- A drink reservoir plugs into a socket from above. This part opens the reservoir's sprung outlet as it is set down, and lets the drink through.
- Datum: the socket's inner floor. The socket is acetal, with a 7 mm bore going down from the floor's middle.
- The seated outlet's lower face is 2 mm above the floor. Its poppet, when shut, is flush with that face: a ring 7 mm inside and 13 mm outside, in a 15 mm bore.
- The poppet must be lifted 6 mm.
- All the drink runs down through the poppet's middle, by gravity only.
- Juices; rinsed daily; food contact.
- 300 a year.

The pin has to stand 2 + 6 = 8 mm above the floor, so its head is 8 mm high. It must push on the poppet's ring and yet clear the bore round it. A head of 11 mm bears on the ring from 7 mm outward and leaves 2 mm all round.

The drink goes through the pin, so it is a tube. The 5.5 mm bore is as wide as the tail allows: the tail is 7.08 mm across, which leaves a 0.8 mm wall.

That tail is 6 mm long and presses into the 7 mm bore with 0.08 mm of interference. Acetal is soft enough to take that, and no thread or glue touches the drink. The head's shoulder stops on the floor and sets the height. A 0.4 mm chamfer starts the tail.

It is turned from stainless 304 bar in one clamping and passivated, which suits acidic juice.

The pin also lets the socket drain. Drink gets past the bare joint between pin and poppet, and with a plain head the only way out would be the bore's mouth, 8 mm above the floor. In the socket, which is 24.3 mm wide inside, that would leave a ring of about 3 ml round the head, which the daily rinse couldn't empty and where juice would spoil. So the head has two opposite notches in its foot, 2 mm high, open to the floor and cut through to the bore. They are the two ends of one 3 mm cross hole, centred 0.5 mm above the floor. It reaches 1 mm down into the tail, so no sill stands between the floor and the bore. A driven 3 mm end mill cuts it in the same clamping.

CAD program (OpenSCAD, mm):

```openscad
// Socket pin. Pushes the outlet's poppet open as the reservoir is set down.

$fn = 96;

OUTLET_LIFT = 6;
SOCKET_DEEP = 20;
DRAIN = 3;       // a cross hole that drains the socket's floor into the bore
DRAIN_AT = 0.5;  // its centre's height above that floor

SOCKET_PIN = SOCKET_DEEP - 18 + OUTLET_LIFT;

BORE = 5.5;
SPIGOT = 7.08;
SPIGOT_LONG = 6;
SPIGOT_CHAMFER = 0.4;
HEAD = 11;
HEAD_CHAMFER = 0.5;

difference() {
    rotate_extrude()
        polygon([
            [BORE / 2, -SPIGOT_LONG],
            [SPIGOT / 2 - SPIGOT_CHAMFER, -SPIGOT_LONG],
            [SPIGOT / 2, -SPIGOT_LONG + SPIGOT_CHAMFER],
            [SPIGOT / 2, 0],
            [HEAD / 2, 0],
            [HEAD / 2, SOCKET_PIN - HEAD_CHAMFER],
            [HEAD / 2 - HEAD_CHAMFER, SOCKET_PIN],
            [BORE / 2, SOCKET_PIN]
        ]);

    translate([0, 0, DRAIN_AT])
        rotate([0, 90, 0])
            cylinder(d = DRAIN, h = 12, center = true);
}
```
